A 31 kg bench bead mill needs a bottom plate that carries its sprung, shaking drive, its electrics and a housing of 260 x 325 mm standing flush with the edge, and that lets in cooling air. From the centreline and front edge, in mm, it takes M6 feet at (±106, 42 and 283), M8 spring posts at (±90, 85 and 285), dampers on M6 screws from below at (±72, 116) and (±90, 256), M5 screws from below for pillars at (±55, 25) and (±100, 118) and for housing lugs at (±119, 80 and 248), and M4 screws for an air cover at (±70, 102.5 and 222.5), which is open over 249 x 8 mm at front and rear. At full travel of 4 mm each post adds 25 N to its 31 N of weight and each damper 36 N, up and down; the plate is wiped with 70% ethanol, and 300 are needed a year. The electrics run on 230 V; their shelf is earthed and stands on the pillars, which are bare aluminium.

Drive, electrics and housing meet in this plate, so it has to hold threads and stay flat under a force that keeps reversing. It is 8 mm mild steel, cut by laser, then drilled, tapped and painted black. At 8 mm the M8 posts get a full diameter of thread; in 1.5 mm sheet they would have little more than one turn. The plate weighs about 4.2 kg (539 cm³ x 7.85 g/cm³), low in the machine, where mass steadies the case against the shaking.

Feet, posts and air cover screw into threads in the plate. Dampers, pillars and lugs have their own threads, so they get clearance holes, 6.6 mm for M6 and 5.5 mm for M5, with the screws put in from below.

Painted all over, the plate would have no sure earth: pillars, lugs and screw heads would all sit on paint, and a loose mains wire could make the plate live. So a 16 mm circle on top round each of the four pillar holes is masked before painting, and the pillars stand on bare steel, which earths the plate through them and the shelf. The pillars are hexagons, 13.9 mm across corners, and can shift by 0.25 mm in their holes, so a 14 mm circle could leave a corner on paint. A smear of grease on the bare steel, before the pillars are screwed down, keeps rust away.

The air opening is 110 x 150 mm, in the middle between the cover's screws, and clears every hole by 13 mm or more. The cover's two open ends give the air 40 cm² (2 x 249 x 8 mm), but it must also pass between the opening's rim and the cover. The 503 mm of rim gives 40 cm² there too (503 x 8 mm). An opening of 90 x 110 mm would look ample with its 98 cm², but its 383 mm of rim would leave only 31 cm², about a quarter less than at the ends.

CAD program (FreeCAD, mm):

```python
"""Base plate."""

import FreeCAD as App
import Part
from FreeCAD import Vector

T = 1.5
BEND = 2
BEND_OUT = BEND + T
WIDTH, DEPTH, BASE_T = 260, 325, 8
FOOT_X = 106
FOOT_IN = 42
LUG_X = 119
POST_X = 90
POST_YS = (85, 285)
CLEAR = {3: 3.4, 4: 4.5, 5: 5.5, 6: 6.6, 8: 8.2, 10: 10.5}


def pairs(*points):
    """Each point and its mirror image across x = 0."""
    return [(side * x, *rest) for x, *rest in points for side in (-1, 1)]


def grid(width, length, x=0, y=0):
    """The four corners of a rectangle about (x, y)."""
    return [(x + u * width / 2, y + v * length / 2) for v in (-1, 1) for u in (-1, 1)]


FEET = grid(2 * FOOT_X, DEPTH - 2 * FOOT_IN, y=DEPTH / 2)
POSTS, DAMPERS = pairs(*[(POST_X, y) for y in POST_YS]), pairs((72, 116), (90, 256))
PILLARS, LUGS, PAN_SCREWS = pairs((55, 25), (100, 118)), pairs((LUG_X, 80), (LUG_X, 248)), grid(140, 120, y=DEPTH / 2)


def rounded_block(width, length, radius):
    """A block as thick as the plate, about its middle, with rounded upright edges."""
    block = Part.makeBox(width, length, BASE_T, Vector(-width / 2, (DEPTH - length) / 2, -BASE_T))
    return block.makeFillet(radius, [e for e in block.Edges if e.BoundBox.ZLength > BASE_T / 2])


def circles(places, d):
    """Cylinders for round holes through the plate."""
    return [Part.makeCylinder(d / 2, BASE_T, Vector(x, y, -BASE_T)) for x, y in places]


base = rounded_block(WIDTH, DEPTH, BEND_OUT)
cutters = [rounded_block(110, 150, 10)]  # air inlet
cutters += circles(FEET, 6)
cutters += circles(POSTS, 8)
cutters += circles(DAMPERS, CLEAR[6])
cutters += circles(PAN_SCREWS, 4)
cutters += circles(PILLARS + LUGS, CLEAR[5])  # mask 16 mm circles on top round the pillars' holes before painting

result = base.cut(cutters)
Part.show(result)
```
